Please design the anticlockwise propeller, seen from above, for a five inch quadcopter that novices will fly into things.

It sits on a 12 mm motor hub and fits over a 5 mm shaft, which stands 13.7 mm above that seat. The shaft's M5 thread covers the top 8.5 mm. A lock nut 6 mm high, with a flange 11.8 mm across, clamps the propeller, and the thread must pass right through the nut. Outside the hub, the motor's crown slopes down to 3 mm below the seat at a radius of 12.8 mm. The nearest fixed surface is 67 mm from the axis.

We want about 1,700 g of lift at 31,500 rpm for no more than 0.2 N m, and hover at 235 g. The pitch should be about 100 mm. It will meet twigs and grass. 4,000 a year.

Toughness comes first: a blade that bends on a twig can fly on, so I mould it in polycarbonate.

Three blades reach a radius of 65 mm, 2 mm inside the nearest surface. At 43 mm out the chord rises 3.6 mm in 9.5 mm, which is a pitch of 2π x 43 x 0.38 = 102 mm.

At 31,500 rpm the tips run at 214 m/s. A blade of even section would see half of 1,200 kg/m³ x 214², or 27 MPa, at its root. These blades thin from 3 mm inside the hub to 1.1 mm at the tip, so the root carries less. Bending under thrust comes on top, and needs a test together with the lift.

The hub is 13 mm across and 6.5 mm high. With the 6 mm nut that makes 12.5 mm, so 1.2 mm of shaft stands clear. The bore is 5.1 mm. The mould is filled through a diaphragm in the bore, which is then drilled out; the melt spreads evenly and leaves no weld line in the hub.

The model, in FreeCAD:

```python
"""Propeller CCW."""

import math

import FreeCAD as App
import Part
from FreeCAD import Vector

HUB_D = 13
HUB_H = 6.5
PROP_BORE = 5.1
BLADES = 3
BLADE_EDGE = 0.65
BLADE = [(4, -2.4, 1.3, 4.4, 4.9, 3), (10, -2.6, 0.4, 6.8, 5.5, 2.5), (17, -2.8, -0.3, 8.8, 5.7, 2), (25, -2.3, -0.4, 9.9, 5.4, 1.6), (34, -1.4, 0, 9.7, 5, 1.4),
         (43, -0.8, 0.6, 8.7, 4.2, 1.3), (52, -0.6, 0.9, 7.3, 3.3, 1.2), (59, -0.7, 1.1, 5.8, 2.7, 1.15), (64.8, -1.2, 1.3, 3, 2.1, 1.1)]
BLADE_CAMBER, BLADE_BEVEL = 0.05, 0.25


def blade_line(row, share, side):
    """A point of a blade section, share of the way from trailing to leading edge: side 1 on its back, -1 on its face, 0 between."""
    r, y0, z0, y1, z1, thick = row
    swell = math.sin(math.pi * share ** 1.25) ** 0.6 if 0 < share < 1 else 0
    lean = math.hypot(y1 - y0, z1 - z0) / (y1 - y0)
    arch = 4 * share * (1 - share) * BLADE_CAMBER * (y1 - y0)
    return Vector(r, y0 + share * (y1 - y0), z0 + share * (z1 - z0) + arch + side * (BLADE_EDGE + (thick * lean - BLADE_EDGE) * swell) / 2)


BLADE_SHARES = (0.0, 0.15, 0.35, 0.6, 0.85, 1.0)


def spline(points):
    curve = Part.BSplineCurve()
    curve.interpolate(Points=points, Parameters=BLADE_SHARES)
    return curve.toShape()


def blade_section(row):
    back, face = ([blade_line(row, share, side) for share in BLADE_SHARES] for side in (1, -1))
    nose = blade_line(row, 0, 0) + Vector(0, -BLADE_BEVEL, 0)
    return Part.Wire([spline(back), Part.makeLine(back[-1], face[-1]), spline(face),
                      Part.makeLine(face[0], nose), Part.makeLine(nose, back[0])])


def make_propeller_ccw():
    # solid, not ruled, not closed, degree up to 8
    blade = Part.makeLoft([blade_section(row) for row in BLADE], True, False, False, 8)
    hub = Part.makeCone(HUB_D / 2, HUB_D / 2 - 0.12, HUB_H).cut(Part.makeCylinder(PROP_BORE / 2, HUB_H))
    blades = [blade.rotated(Vector(0, 0, 0), Vector(0, 0, 1), i * 360 / BLADES) for i in range(BLADES)]
    return hub.multiFuse(blades).removeSplitter()


result = make_propeller_ccw()
Part.show(result)
```
